Chains in our powered leg stretch, and each intermediate shaft has to shift sideways to take that up: 1.65 mm of centre distance at the end of a chain's life. This part holds the shaft's bearing in the floor of the case and moves it when turned.

Datum: the floor's inside face. The floor is 5 mm thick, with a 26 mm bore through it and a recess of 29.4 mm diameter, 1.2 deep, on the inside. Outside the floor there is 3.7 mm of room before the battery's cradle. The bearing is 8 × 19 × 6 and ends flush with the inside face. The inner ring is 11.5 across and must run free. A hexagon bar, 4 mm across flats, comes through the hollow shaft on the bearing's axis and does the turning; its other end is clamped. With a new chain, the cup's centre lies 90° from the way the shaft must shift on an output chain, and about 50° from it on a middle chain. From there the clamp lets the cup turn 105° further. The part goes in from the inside, and the shaft then keeps it there.

The bearing's load reaches 1.5 kN. Four go into a leg, twenty a year.

I use a flanged cup whose bearing seat lies 2 mm off its centre. From a new chain's setting, a quarter turn gains 2 × sin 90° = 2 mm on an output chain, 0.35 more than the 1.65 mm needed. On a middle chain the full 105° gains 2 × (cos 50° + cos 25°) = 3.1 mm. Up to 1 mm of that makes up for the shift of the other intermediate shaft, which leaves 2.1 mm for the 1.65.

It is turned from 7075, then bored off centre and broached. The outside is 25.97 mm for a turning fit in the 26 mm bore. A flange of 29 × 1.2 mm fills the recess and stops the cup from falling through. The seat leaves 1.5 mm of wall at its thinnest, where the case's bore backs it for most of its length.

The seat is 6.1 mm deep. A 14.5 mm relief, 0.4 deeper, keeps the inner ring off the bottom. Below that are 2 mm of metal with a hexagon hole, 4.04 across flats, for the bar. That makes the cup 8.5 mm long, so it stands 3.5 mm out of the floor, 0.2 clear of the cradle.

The chain tries to turn the cup with a lever of at most 2 mm, while friction holds at a radius of 13. It stays put when the friction coefficient is above 2/13 = 0.15. Dry aluminium normally exceeds that, and the clamped bar backs it up.

The model, in build123d:

```python
"""Inner eccentric. Lies in the case's floor, where the shaft keeps it. So small a throw locks itself under the chain's pull"""

import math
from build123d import *

def polar(radius, angle, centre=(0, 0)):
    return centre[0] + radius * math.cos(math.radians(angle)), centre[1] + radius * math.sin(math.radians(angle))


LEAD = 0.4
FLOOR_BEARING = (8, 19, 6, 11.5)
THROW = 2
RELIEF = 0.5
END_PLAY = 0.1
CUP_END = 2.5
INNER_CUP = 26
INNER_FLANGE = (29, 1.2)
TIE_SEAT = 4.04


def holes(points, d, mouth, end, lead=0.0, plane=Plane.XY):
    """Holes from the level of their mouth to that of their end, with a 45 degree lead-in or countersink."""
    way, seat = (0, 0, 0) if end > mouth else (180, 0, 0), (Align.CENTER, Align.CENTER, Align.MIN)
    with Locations(*[plane.location * Location((x, y, mouth), way) for x, y in points]):
        Cylinder(d / 2, abs(end - mouth), align=seat, mode=Mode.SUBTRACT)
        if lead:
            Cone(d / 2 + lead, d / 2, lead, align=seat, mode=Mode.SUBTRACT)


def stepped(start, *steps, lead=LEAD):
    """Half the section of a turned piece: (diameter, level at which it ends) in turn, with both ends chamfered."""
    points, z = [], start
    for d, end in steps:
        points, z = points + [(d / 2, z), (d / 2, end)], end
    first, last = points[0][0], points[-1][0]
    if lead:
        points = [(first - lead, start), (first, start + lead), *points[1:-1], (last, z - lead), (last - lead, z)]
    return Plane.XZ * Face(Wire.make_polygon([(0, start), *points, (0, z)]))


def circle_of(radius, angles, centre=(0, 0)):
    return [polar(radius, angle, centre) for angle in angles]


SEAT = (-THROW, 0)
INNER_CUP_STEPS = (0, INNER_FLANGE, (INNER_CUP - 0.03, FLOOR_BEARING[2] + CUP_END))


def cup_seat(bearing):
    """The bearing's seat, off centre, and on its axis the hexagon for the tie bar."""
    holes([SEAT], bearing[1], 0, bearing[2] + END_PLAY, 0.3)
    holes([SEAT], bearing[3] + 3, 0, bearing[2] + RELIEF)
    extrude(Face(Wire.make_polygon(circle_of(TIE_SEAT / math.sqrt(3), range(0, 360, 60), SEAT))), amount=bearing[2] + CUP_END, mode=Mode.SUBTRACT)


with BuildPart() as cup:
    revolve(stepped(*INNER_CUP_STEPS))
    cup_seat(FLOOR_BEARING)

result = cup.part
```
